Cooling water enters and leaves a motor housing through ports that lie behind its rear cover. This part brings each port out to where a hose can be connected.

- Port: Rp 1/8, thread 11 mm deep.
- Outer end: a hexagon fitting with Rp 1/8, thread 9 mm deep. Its near face must be 48 to 60 mm from the port's face, to clear the cover and leave room for a spanner.
- Between them it passes notches 18.5 mm wide.
- Water: 2 l/min, 6 bar, with inhibitor.
- A hose may pull sideways with 50 N, 81 mm from the port's face.
- 400 a year, two for each unit.

The side pull decides the wall, not the pressure. Thick-walled 316 pipe, 10.2 mm outside with a 5 mm bore, is sawn to 66 mm and gets a taper R 1/8 thread at each end. With 6 mm screwed in at both ends, 54 mm stay between the faces.

At the port the thread's root is about 8.7 mm, which leaves 1.8 mm of wall. The hose's 50 N on 81 mm bends it with 4 N m, and the section of 57 mm³ sees about 71 N/mm², well below the yield of annealed 316 at around 200. In the 5 mm bore 2 l/min flows at 1.7 m/s, so the pipe costs little pressure. Both ends are alike, so it can't be fitted the wrong way round.

The part in CadQuery (millimetres):

```python
"""Water pipe."""

import math
import cadquery as cq

R_1_8 = (9.73, 0.907)  # pipe thread, ISO 7-1: taper R in parallel Rp
SCREWED_IN, WRENCHED = {R_1_8: 6}, 1.5  # in all, and of that past hand-tight
PIPE_D = 10.2
PIPE_BORE = 5
PIPE_L = 66
PIPE_CONE = 12


def corners(profile):
    """The profile's points, with its chamfers cut."""
    points = []
    for k, (d, z, *cut) in enumerate(profile):
        if not cut:
            points.append((d, z))
            continue
        for d1, z1, *_ in (profile[k - 1], profile[(k + 1) % len(profile)]):
            share = cut[0] / math.dist((d / 2, z), (d1 / 2, z1))
            points.append((d + (d1 - d) * share, z + (z1 - z) * share))
    return points


def taper(thread, z):
    """Major diameter of a male pipe thread, z from its small end."""
    return thread[0] + (z - SCREWED_IN[thread] + WRENCHED) / 16


WATER_PIPE = [(PIPE_BORE, 0), (taper(R_1_8, 0), 0, 0.7), (PIPE_D, PIPE_CONE),
              (PIPE_D, PIPE_L - PIPE_CONE), (taper(R_1_8, 0), PIPE_L, 0.7), (PIPE_BORE, PIPE_L)]

result = (
    cq.Workplane("XZ")
    .polyline([(d / 2, z) for d, z in corners(WATER_PIPE)])
    .close()
    .revolve(360, (0, 0, 0), (0, 1, 0))
)
```
